- Ties a spacecraft's launcher ring to its inner webs and closes the ring's bore.
- Datum: the plate's front face and axis; depths run into the craft, and angles anticlockwise as seen from the front.
- Front: a ring, 880 to 958 mm, with 48 M6 x 35 screws on a 916 mm circle from 0°, reaching 10 mm in. Outside 960 mm a flat wall lies on the plate, held by 48 M5 screws on a 1,016 mm circle from 3.75°.
- Behind: four 12 mm webs, along 0°, 90°, 180° and 270°, each centred 12 mm beside that radius, on its anticlockwise side. They seat at 12 mm depth from 446 to 540 mm radius, with M6 threads at 490, 505 and 520 mm along. Inside 446 mm radius there is room to 37 mm depth.
- Four 2.5 mm leads pass: at 471 mm radius at 22.5°, 142.5° and 262.5°, and at 489 mm radius at -82.5°.
- A handling fixture bolts on inside the ring.
- Load: up to 2 kN pull at each web screw.
- Needed: 1 a year.

Two depths come from the neighbours: 12 mm under the ring and webs, up to 37 mm inside them. I mill the plate 36 mm thick from 40 mm 6061, 1,060 mm across, with a 12 mm flange and a hub 872 mm wide. Twelve millimetres take the ring screws' 10 mm of thread.

The wall lies over the web screws, so their heads sink 6.5 mm into the flange. That leaves 5.5 mm under each head for 2 kN.

The hub needs depth for stiffness, not solid metal. Pockets from the front leave 6 mm ribs and a 3 mm floor. The rib tops lie 5 mm below the rim, so the pockets are 28 mm deep, and their 7 mm corner radii let a stout cutter reach the floor. The rib pattern is the same after half a turn. Twenty-four 8 mm holes on an 854 mm circle take the handling fixture. Two pads carry four more holes each.

The part in CadQuery (millimetres):

```python
"""Base plate. Its front is z = 0, and z points out of the craft, so depths are negative."""

import math
import cadquery as cq

HEAD_SINK = 6
WEB_OFFSET = 12
WEB_PLATE_SCREWS = (490, 505, 520)  # along each web; these take its pull straight into the base plate
RING_SCREWS = 48
SWITCH_CIRCLE = 942
SWITCH_START = 22.5
CONNECTOR_AT = (489, -82.5)
RING_LEAD = 4.5
RING_SCREW_CIRCLE = 916
PLATE_OD, PLATE, PLATE_FLANGE, PLATE_HUB = 1060, 36, 12, 872
PLATE_CIRCLE, PLATE_SCREWS, RIM_ID, RIM_CIRCLE, RIM_HOLES = 1016, 48, 836, 854, 24
RIB, RIB_TOP, PLATE_FLOOR, POCKET_RADIUS = 6, 5, 3, 7
RIB_LINES = (  # one quarter of the rib pattern
    ((88, 0), (88, 420)), ((282, 0), (282, 92), (266, 226), (240, 360)),
    ((0, 248), (88, 248), (266, 226), (370, 210)), ((88, 137), (282, 92), (420, 66)),
    ((88, 248), (282, 92), (420, -66)), ((88, 248), (-88, 137)), ((88, 248), (-88, 412)))
RIB_NODES, NODE_D = ((88, 248), (282, 92)), 40
PAD_OUTLINE = ((88, 137), (282, 92), (282, -92), (88, -137))
PAD_CENTRE, PAD_POCKET, PAD_HOLES, PAD_LUG = 190, 148, 126, 26
CLEAR = {3: 3.4, 4: 4.5, 5: 5.5, 6: 6.6, 8: 9}


def polar(radius, degrees):
    return radius * math.cos(math.radians(degrees)), radius * math.sin(math.radians(degrees))


def on_circle(circle, count, start=0):
    """Places on a bolt circle, looking along +z."""
    return [polar(circle / 2, start + 360 * k / count) for k in range(count)]


def pad_corners(side):
    """Corners of a square on each of the two pads."""
    return [(x + sx * side / 2, sy * side / 2)
            for x in (-PAD_CENTRE, PAD_CENTRE) for sx in (-1, 1) for sy in (-1, 1)]


def plate_web_screws():
    spots = []
    for x in WEB_PLATE_SCREWS:
        spots += [(x, WEB_OFFSET), (WEB_OFFSET, -x), (-x, -WEB_OFFSET), (-WEB_OFFSET, x)]
    return spots


def rib(a, b, depth):
    middle = ((a[0] + b[0]) / 2, (a[1] + b[1]) / 2, 0)
    along = (b[0] - a[0], b[1] - a[1], 0)
    plane = cq.Plane(origin=middle, xDir=along, normal=(0, 0, 1))
    return cq.Workplane(plane).rect(math.dist(a, b), RIB).extrude(-depth)


def rib_pockets():
    """The pockets between the ribs of the base plate."""
    depth = PLATE - PLATE_FLOOR
    quarters = [(sx, sy) for sx in (-1, 1) for sy in (-1, 1)]
    pockets = cq.Workplane("XY").circle(RIM_ID / 2 - RIB).extrude(-depth)
    for sx, sy in quarters:
        for line in RIB_LINES:
            points = [(sx * x, sy * y) for x, y in line]
            for a, b in zip(points, points[1:]):
                pockets = pockets.cut(rib(a, b, depth))
        nodes = [(sx * x, sy * y) for x, y in RIB_NODES]
        pockets = pockets.cut(cq.Workplane("XY").pushPoints(nodes).circle(NODE_D / 2).extrude(-depth))
    for side in (1, -1):
        outline = [(side * x, y) for x, y in PAD_OUTLINE]
        pockets = pockets.cut(cq.Workplane("XY").polyline(outline).close().extrude(-depth))

    lugs = (
        cq.Workplane("XY")
        .pushPoints(pad_corners(PAD_HOLES + 10))
        .rect(PAD_LUG + 6, PAD_LUG + 6)
        .extrude(-depth)
        .edges("|Z")
        .fillet(PAD_LUG / 2 - 2)
    )
    pads = (
        cq.Workplane("XY")
        .pushPoints([(-PAD_CENTRE, 0), (PAD_CENTRE, 0)])
        .rect(PAD_POCKET, PAD_POCKET)
        .extrude(-depth)
        .cut(lugs)
    )

    faces = pockets.faces(">Z").vals() + pads.faces(">Z").vals()
    outlines = []
    for face in faces:
        if face.Area() > 900:
            for core in face.outerWire().offset2D(-POCKET_RADIUS):
                outlines += core.offset2D(POCKET_RADIUS)
    return cq.Workplane("XY").newObject(outlines).toPending().extrude(-depth)


plate = (
    cq.Workplane("XZ")
    .polyline([
        (0, -RIB_TOP), (RIM_ID / 2, -RIB_TOP), (RIM_ID / 2, 0), (PLATE_OD / 2, 0),
        (PLATE_OD / 2, -PLATE_FLANGE), (PLATE_HUB / 2, -PLATE_FLANGE), (PLATE_HUB / 2, -PLATE), (0, -PLATE),
    ])
    .close()
    .revolve(360, (0, 0), (0, 1))
    .cut(rib_pockets())
)

plate = (
    plate.copyWorkplane(cq.Workplane("XY", origin=(0, 0, -RIB_TOP)))
    .pushPoints(pad_corners(PAD_HOLES))
    .hole(8, 20)
)

plate = (
    plate.copyWorkplane(cq.Workplane("XY"))
    .pushPoints(on_circle(RIM_CIRCLE, RIM_HOLES))
    .hole(8, 20)  # for the handling fixture
    .pushPoints(on_circle(RING_SCREW_CIRCLE, RING_SCREWS))
    .hole(6, PLATE_FLANGE)
    .pushPoints(on_circle(PLATE_CIRCLE, PLATE_SCREWS, 180 / PLATE_SCREWS))
    .hole(5, PLATE_FLANGE)
    .pushPoints(plate_web_screws())
    .cboreHole(CLEAR[6], 11, HEAD_SINK + 0.5, PLATE_FLANGE)
    .pushPoints([polar(*CONNECTOR_AT), *on_circle(SWITCH_CIRCLE, 3, SWITCH_START)])
    .hole(RING_LEAD, PLATE_FLANGE)
)

result = plate
```
